Both antennas of a robotic mower, one for satellite positioning at 1,575 MHz and one for mobile data, need a conducting plane directly beneath them. Each antenna has an M12 stud and a round base, 66 or 50 mm across, and a nut clamps it through the plane onto a mast top 36 mm wide. From the stud's axis, 60 mm is free all round before the moving cover or other equipment comes near. The heavier antenna weighs 135 g and shakes with the machine; the place is damp but out of direct rain. One kind should serve both antennas, 1,600 a year.

Size is set by radio, not strength. At 1,575 MHz the wavelength is 190 mm, so a plane should span at least half of that, 95 mm. A disc of 110 mm does, and keeps 5 mm inside the free radius. A second satellite band near 1,227 MHz would ask for 122 mm, which the room does not allow.

A round plate looks the same to the antenna from every heading and needs no alignment. Its single 12.3 mm hole passes the M12 stud, so the antenna's own nut clamps it.

It is laser-cut from 1.5 mm 5052 aluminium, which conducts well and stands damp without a coating that would insulate it. The plate reaches only 22 mm beyond the larger base and 30 mm beyond the smaller, so this thickness is stiff enough without a rim.

The model, in build123d:

```python
"""Ground plate."""

import math
from functools import cache
from build123d import *

def outline(points):
    """A flat face through corners (u, v) or (u, v, radius)."""
    face = Face(Wire.make_polygon([p[:2] for p in points]))
    for u, v, *radius in points:
        if radius and radius[0]:
            face = face.fillet_2d(radius[0], [min(face.vertices(), key=lambda c: math.hypot(c.X - u, c.Y - v))])
    return face if face.normal_at().Z > 0 else -face


def spun(points):
    """A half section (radius, z), turned about z."""
    return Solid.revolve(Plane.XZ * outline(points), 360, Axis.Z)


def sleeve(outer, inner, z0, z1):
    return spun([(inner / 2, z0), (outer / 2, z0), (outer / 2, z1), (inner / 2, z1)])


GROUND_PLATE = (110, 1.5)


@cache
def make_ground_plate():
    with BuildPart() as part:
        add(sleeve(GROUND_PLATE[0], 12.3, 0, GROUND_PLATE[1]))
    return part.part


result = make_ground_plate()
```
